We need the top surface of a drone's detachable left wing. It reaches from 1,055 to 2,850 mm out from the middle; the leading edge tapers from y = 227 to 88 and the trailing edge from -341 to -296, with y forward from the main spar, on a NACA 2415 section. Ribs, the first two about 170 mm apart, and eleven spanwise stringers, 40 to 65 apart, support it, and tubes inside carry the bending. An aileron fills the trailing edge from 1,425 to 2,375. It turns ±20° about a line at y = -188, which lies 23 mm under the surface. The skin must stay smooth, in rain and strong sun. Sixty aircraft are built a year.

Since tubes carry the wing, this is a fairing that has to hold its shape. It is vacuum-formed in PC-ABS, with a finished wall of 1 mm to save mass. That is thin, but the strain at which a panel wrinkles goes with (wall / width)². Stringers 40 mm apart, rather than ribs 170 apart, raise it about 18 times. Sun remains the weak point, because the plastic grows more than the frame under it.

The aileron's opening is routed after forming, with corners of 3.5 mm for the cutter. At full throw the surface moves 23 × sin 20° = 7.9 mm along the chord, so the hinge gap is 9 mm, half of it on each side of the hinge line. The ends have 2 mm. The cut stops there, at 1,423 and 2,377, to keep rain out. A 9 mm gap that ran on by 53 mm inboard and 133 mm outboard, where nothing moves and no web closes the wing behind it, would open 17 cm² to the water.

The model, in CadQuery:

```python
"""Left upper wing skin."""

import math
import cadquery as cq

OUTER_SKIN_WALL = 1
SEAM = 0.16
ROUTER_R = 3.5  # inside corners that a cutter leaves
ROOT = (700, 254, -350)
TIP = (2850, 88, -296)
CAMBER = 0.02  # NACA 2415
BREAK_X = 1055
AILERON_INNER, AILERON_OUTER = 1425, 2375
HINGE_Y, HINGE_Z = -188, 7
THROW = 20
END_GAP = 2
STATIONS = range(BREAK_X - 15, TIP[0] + 16, 365)
POINTS = 40


def edges_at(x):
    """Leading and trailing edge at x."""
    share = (x - ROOT[0]) / (TIP[0] - ROOT[0])
    return [a + (b - a) * share for a, b in zip(ROOT[1:], TIP[1:])]


def naca(f, camber=0.0):
    """Height of a 15% NACA four-digit section at the share f of its chord, in chords."""
    f = min(max(f, 0), 1)
    half = 0.75 * (0.2969 * math.sqrt(f) - 0.126 * f - 0.3516 * f**2 + 0.2843 * f**3 - 0.1036 * f**4)
    return half + camber * (1 - ((f - 0.4) / (0.4 if f < 0.4 else 0.6)) ** 2)


def height(x, y):
    """Distance of the outer skin from the chord plane."""
    lead, trail = edges_at(x)
    return naca((lead - y) / (lead - trail), CAMBER) * (lead - trail)


def wing(x, turn):
    """A point of the wing; turn runs from 0 at the leading edge to pi at the trailing edge."""
    lead, trail = edges_at(x)
    y = lead - (lead - trail) * (1 - math.cos(turn)) / 2
    return cq.Vector(x, y, height(x, y))


def beneath(x, turn, depth):
    """The point (y, z) of the section at x that lies depth under the skin."""
    chordwise = wing(x, min(turn + 0.004, math.pi)) - wing(x, max(turn - 0.004, 0))
    spanwise = wing(x + 0.5, turn) - wing(x - 0.5, turn)
    inward = spanwise.cross(chordwise).normalized()
    flat = cq.Vector(0, inward.y, inward.z)
    point = wing(x, turn) + flat * (depth / flat.dot(flat))
    return point.y, point.z


def body(depth):
    """Upper half of the wing, depth under its skin, on a drafted plinth beyond the chord plane."""
    plinth, sections = -(10 if depth else 5), []
    for x in STATIONS:
        line = [beneath(x, math.pi * k / POINTS, depth) for k in range(POINTS + 1)]
        section = (
            cq.Workplane("YZ", origin=(x, 0, 0))
            .spline(line, parameters=[float(k) for k in range(len(line))])
            .lineTo(line[-1][0] - 2, plinth)
            .lineTo(line[0][0] + 5, plinth)
            .close()
        )
        sections.append(section.val())
    return cq.Workplane(obj=cq.Solid.makeLoft(sections))


# The part of the wing's wall that lies outside the break and above the seam
inner_end = BREAK_X + 3 * SEAM
skin = (
    cq.Workplane("XY", origin=(inner_end, -600, SEAM / 2))
    .box(TIP[0] - inner_end, 2200, 400 - SEAM / 2, centered=False)
    .intersect(body(0))
    .cut(body(OUTER_SKIN_WALL))
)

# Between the fixed and the moving skin: room for the full throw
lever = abs(height(AILERON_INNER, HINGE_Y) - HINGE_Z)
hinge_gap = math.ceil(lever * math.sin(math.radians(THROW)) + 1)

# What is routed out of the fixed skin: the cove
front = HINGE_Y + hinge_gap / 2
inner, outer, behind = AILERON_INNER - END_GAP, AILERON_OUTER + END_GAP, -345
cove = (
    cq.Workplane("XY")
    .polyline([(inner, behind), (inner, front), (outer, front), (outer, behind)])
    .close()
    .extrude(100, both=True)
    .edges("|Z")
    .fillet(ROUTER_R)
)

result = skin.cut(cove).mirror("YZ")
```
